- Floor and both sides of a desktop placement machine's base; 300 yearly, dry workshop.
- Datum: front right corner on the bench; x rearward, y left, z up. Base 645x600, top z100. Front slopes from (x0,z39) to (x72,z100). Separate end walls join it.
- Deck, M4: x81/265/452 at y11/589; (634,11), (600,589). Cable grommet, 29.6 across: (592,22).
- Feet, M4, 10 high: x19/626, y18/582; load 45 kg.
- Floor, M4: supply x335/385, y170/320; earths x584/598/612, y85.
- Floor, M3: controller x105/245, y25/100/208, plus (169,208); drivers x319/431/449/561, y62; pumps x145/195, y247/293/307/353/367/413; video x526/594, y550; chutes x126/456, y490/574 and x535/619, y119/423.
- Screwdriver access from below: x55, y110/165/300/440/503/560; x110, y110/165/300/440/503; (102,560).
- Right wall: service cover x112–588, z18–86, M3 x116/350/584, z22/82; inlet 27.5x47.5 at (x616,z49.5), M3 40 apart.
- Left wall: tape exit x121–461, z20–58; bracket M4 x529, z57/87; 12 mm lead hole (x478,z40).

The tray has to tie the feet, the deck and the electrics together, with nearly all its features as holes. I cut it from one 2 mm DC01 steel blank by laser and make four bends: two for the side walls and two for 20 mm flanges turned inward. The flanges give the deck a flat seat and room for M4 clinch nuts at 11 mm from the outside.

Threads are clinched into 5.4 mm holes for M4 and 4.2 mm for M3, because 2 mm of sheet holds too few turns of a cut thread. The supply is screwed from below through clearance holes.

The service opening is 453 x 46 mm. It leaves at least 11 mm of wall behind the cover's edge for the nuts. The tape exit's sill lies at z 20, 6 mm above the outside of the floor's bend. Slots of 12 x 8 mm in the floor let a slanting driver through. The end walls are welded in, and powder coating follows so that the seams are covered too.

The part in FreeCAD (millimetres):

```python
"""Shell tray."""

import math

import FreeCAD as App
import Part
from FreeCAD import Vector

X, Y, Z = Vector(1, 0, 0), Vector(0, 1, 0), Vector(0, 0, 1)
SIDES = (-1, 1)
CLEAR = {2: 2.4, 2.5: 2.9, 3: 3.4, 4: 4.5, 5: 5.5}
CLINCH = {3: (4.2, 6.3, 1.5), 4: (5.4, 7.9, 2)}  # hole, body, height
BASE_L, BASE_W, FOOT_H, BASE_TOP = 645, 600, 10, 100
LIP, RUN, SHEET, FLANGE = 39, 72, 2, 20
SLOPE = App.Placement(Vector(0, 0, LIP), App.Rotation(Y, -math.degrees(math.atan2(BASE_TOP - LIP, RUN))))
FEET = [(x, y) for x in (19, BASE_L - 19) for y in (18, BASE_W - 18)]
SIDE_SCREWS = [(x, y) for x in (81, 265, 452) for y in (11, BASE_W - 11)] + [(634, 11), (600, BASE_W - 11)]  # the last stands clear of the Y motor's arm
PANEL_SCREWS = [(x, z) for x in (116, 350, 584) for z in (22, 82)]
PANEL_WINDOW = ((124, 577), (29, 75))
INLET_X, INLET_Z, INLET_CUT, INLET_SCREWS = 616, 49.5, (27.5, 47.5), 40  # IEC 60320 C14 with fuse and switch
KEY_STANDOFFS = [(s, y) for s in (24, 66) for y in (110, 165, 300, 440, 503)] + [(24, 560), (60, 560)]
DRIVER_SLOT = (12, 8)  # in the floor, on the axis of each key board screw
CABLE_HOLE, CABLE_HOLE_D = (592, 22), 28
CONTROLLER_AT = (100, 3)
CONTROLLER_HOLES = [(x, y) for x in (5, 145) for y in (22, 97, 205)] + [(69, 205)]
SUPPLY_AT, SUPPLY_SCREWS = (360, 245), [(x, y) for x in (-25, 25) for y in (-75, 75)]
DRIVERS, DRIVER_EARS = [(375, 62), (505, 62)], [(-56, 0), (56, 0)]
VACUUM_PUMPS, BLOW_PUMP, PUMP_EARS = [(170, 270), (170, 330)], (170, 390), [(x, y) for x in (-25, 25) for y in (-23, 23)]
VIDEO_AT, VIDEO_EARS = (560, 550), [(-34, 0), (34, 0)]
UNIT_SCREWS = [(x + a, y + b) for spots, ears in ((DRIVERS, DRIVER_EARS), (VACUUM_PUMPS + [BLOW_PUMP], PUMP_EARS), ([VIDEO_AT], VIDEO_EARS)) for x, y in spots for a, b in ears]
EARTH_STUDS = [(x, 85) for x in (584, 598, 612)]
PORT_D = 12
CHUTE_Z = 20
EXIT_TOP = 58
TAKE_UP_MOTOR = (26, 72)
LANE_GAP = 5
LANE_END = 4
BRACKET_W = 410
WALL_SCREWS = 15
WALL_ROW = 11
TAKE_UP_PORT = (370, 40)  # w and z of the hole for a motor's lead


class Bank:
    """One tape bank: u runs outward from its wall of the base, w along that wall."""

    def __init__(self, origin, out, along, narrow, first):
        self.origin, self.out, self.along = Vector(origin), out, along
        self.tapes = [8] * narrow + [12] * 3 + [16]  # EIA-481 tape widths
        last = first + sum(tape + LANE_GAP for tape in self.tapes)
        self.span = (first - LANE_END, last + LANE_END)
        self.chute_screws = [(u, w) for u in (-110, -26) for w in (self.span[0] + 5, self.span[1] - 5)]

    def at(self, u, w, z):
        return self.origin + self.out * u + self.along * w + Z * z


LEFT = Bank((108, BASE_W, 0), Y, X, narrow=20, first=17)
REAR = Bank((BASE_L, 86, 0), X, Y, narrow=18, first=32)
BANKS = {"Left": LEFT, "Rear": REAR}


def block(x, y, z):
    return Part.makeBox(x[1] - x[0], y[1] - y[0], z[1] - z[0], Vector(x[0], y[0], z[0]))


def about(size, middle=0):
    return middle - size / 2, middle + size / 2


def bore(points, way, d, depth):
    return [Part.makeCylinder(d / 2, depth, Vector(p), way) for p in points]


def rounded(shape, radius):
    """Rounds the edges that run along x."""
    return shape.makeFillet(radius, [e for e in shape.Edges if e.BoundBox.XLength > 1])


def slot(x, y, z, length, width, height):
    r, c = width / 2, (length - width) / 2
    a, b = Vector(x - c, y - r, z), Vector(x + c, y - r, z)
    d, e = Vector(x + c, y + r, z), Vector(x - c, y + r, z)
    wire = Part.Wire([
        Part.LineSegment(a, b).toShape(),
        Part.Arc(b, Vector(x + c + r, y, z), d).toShape(),
        Part.LineSegment(d, e).toShape(),
        Part.Arc(e, Vector(x - c - r, y, z), a).toShape(),
    ])
    return Part.Face(wire).extrude(Z * height)


def make_shell_tray():
    outside = rounded(block((0, BASE_L), (0, BASE_W), (FOOT_H, BASE_TOP)), 2 * SHEET)
    inside = rounded(block((0, BASE_L), (SHEET, BASE_W - SHEET), (FOOT_H + SHEET, BASE_TOP - SHEET)), SHEET)
    opening = block((0, BASE_L), (FLANGE, BASE_W - FLANGE), (BASE_TOP - 2 * SHEET, BASE_TOP))
    tray = outside.cut(inside).cut(opening)
    bend_z = BASE_TOP - 2 * SHEET
    corners = [(0, LIP), (RUN * (bend_z - LIP) / (BASE_TOP - LIP), bend_z), (RUN, bend_z), (RUN, BASE_TOP), (0, BASE_TOP), (0, LIP)]
    tray = tray.cut(Part.Face(Part.makePolygon([Vector(x, 0, z) for x, z in corners])).extrude(Y * BASE_W))
    # right wall
    cuts = [block(PANEL_WINDOW[0], (0, SHEET), PANEL_WINDOW[1])]
    cuts.append(block(about(INLET_CUT[0], INLET_X), (0, SHEET), about(INLET_CUT[1], INLET_Z)))
    cuts += bore([(INLET_X + x, 0, INLET_Z) for x in about(INLET_SCREWS)], Y, CLINCH[3][0], SHEET)
    cuts += bore([(x, 0, z) for x, z in PANEL_SCREWS], Y, CLINCH[3][0], SHEET)
    cuts += bore([(*CABLE_HOLE, BASE_TOP)], -Z, CABLE_HOLE_D + 2, SHEET)
    # left wall; the tape exit's sill stands clear of the bend
    cuts.append(block([LEFT.at(0, w, 0).x for w in LEFT.span], (BASE_W - SHEET, BASE_W), (CHUTE_Z, EXIT_TOP)))
    cuts += wall_holes(LEFT)
    # both flanges
    cuts += bore([(*p, BASE_TOP) for p in SIDE_SCREWS], -Z, CLINCH[4][0], SHEET)
    # floor
    cuts += bore([(*p, FOOT_H) for p in FEET + EARTH_STUDS], Z, CLINCH[4][0], SHEET)
    cuts += bore([(SUPPLY_AT[0] + x, SUPPLY_AT[1] + y, FOOT_H) for x, y in SUPPLY_SCREWS], Z, CLEAR[4], SHEET)
    cuts += bore([(*p, FOOT_H) for p in UNIT_SCREWS + CONTROLLER_SCREWS + CHUTE_SCREWS], Z, CLINCH[3][0], SHEET)
    for p in on_slope(KEY_STANDOFFS):
        x = p.x + (p.z - FOOT_H - SHEET / 2) * (BASE_TOP - LIP) / RUN
        cuts.append(slot(x, p.y, FOOT_H, *DRIVER_SLOT, SHEET))
    return tray.cut(cuts)


def wall_holes(bank):
    """For a take-up motor's bracket and lead."""
    screws = bore(wall_screws(bank, 0), -bank.out, CLINCH[4][0], SHEET)
    return screws + bore([bank.at(0, *TAKE_UP_PORT)], -bank.out, PORT_D, SHEET)


def wall_screws(bank, u):
    return [bank.at(u, BRACKET_W + WALL_ROW, TAKE_UP_MOTOR[1] + s * WALL_SCREWS) for s in SIDES]


CONTROLLER_SCREWS = [(CONTROLLER_AT[0] + x, CONTROLLER_AT[1] + y) for x, y in CONTROLLER_HOLES]
CHUTE_SCREWS = [tuple(bank.at(u, w, 0))[:2] for bank in BANKS.values() for u, w in bank.chute_screws]


def on_slope(points):
    return [SLOPE.multVec(Vector(s, y, 0)) for s, y in points]


result = make_shell_tray()
Part.show(result)
```
